Rows of bricks, 1,600 mm long, 200 mm wide and up to 30 kg, are set down on pairs of rails by a clamp. Please design the rail.

Each rail rests on two 30 mm square posts, 590 mm apart along the row and centred on the clamp. A row can lie up to 50 mm off that centre lengthwise. Across the row, the posts of a pair stand 50 mm either side of its middle. The clamp's lower edges come down beside the rails, 88 mm from the row's middle, and reach 28 mm below the bricks; nothing may stand in their way. End bricks must rest on the rail by well over half their length.

One rail carries half a row, about 150 N, spread evenly. Bricks slide and scrape on it, in dry indoor dust. We use 96 a year.

Most of this rail hangs free: with posts only 590 mm apart, it reaches 475 mm past each of them. It therefore needs depth, while its top stays flat for the bricks.

An S235 angle, 50 x 50 x 2 mm, gives both. The flat leg is the seat and the other hangs down on the outer side. Centred over its posts, it ends 75 mm from the row's middle, 13 mm clear of the clamp. A row 50 mm off centre reaches 555 mm past one post, where it makes 0.094 x 555² / 2 = 14 Nm. An angle loaded from above also gives sideways; with that counted, the stress is about 14 MPa, against the steel's 235.

At 1,540 mm it stops 30 mm short of a centred row at each end, so 170 mm of both its end bricks is supported. A row 50 mm off centre overhangs one end by 80 mm. Its end brick then has 120 mm on the rail, three fifths of its length, with its middle 20 mm inside the rail's end. It is sawn square, its end edges are broken, and it is welded to the posts. The steel stays bright and oiled, since bricks would scrape paint away.

The model, in OpenSCAD:

```openscad
// Lath.

$fn = 96;

edge_break = 0.3;  // on cut edges that a hand meets
lath_w = 50;
lath_t = 2;
lath_l = 1540;

// Flat bar with both ends chamfered, centred on its length.
module flat_bar(w, h, length, c) {
    hull() {
        translate([0, 0, -length / 2 + c])
            cube([w, h, length - 2 * c]);
        translate([c, c, -length / 2])
            cube([w - 2 * c, h - 2 * c, length]);
    }
}

// Heel on the z axis, centred on its length.
module angle_bar(w, h, wall, length, c) {
    union() {
        flat_bar(w, wall, length, c);
        flat_bar(wall, h, length, c);
    }
}

angle_bar(lath_w, lath_w, lath_t, lath_l, edge_break);
```
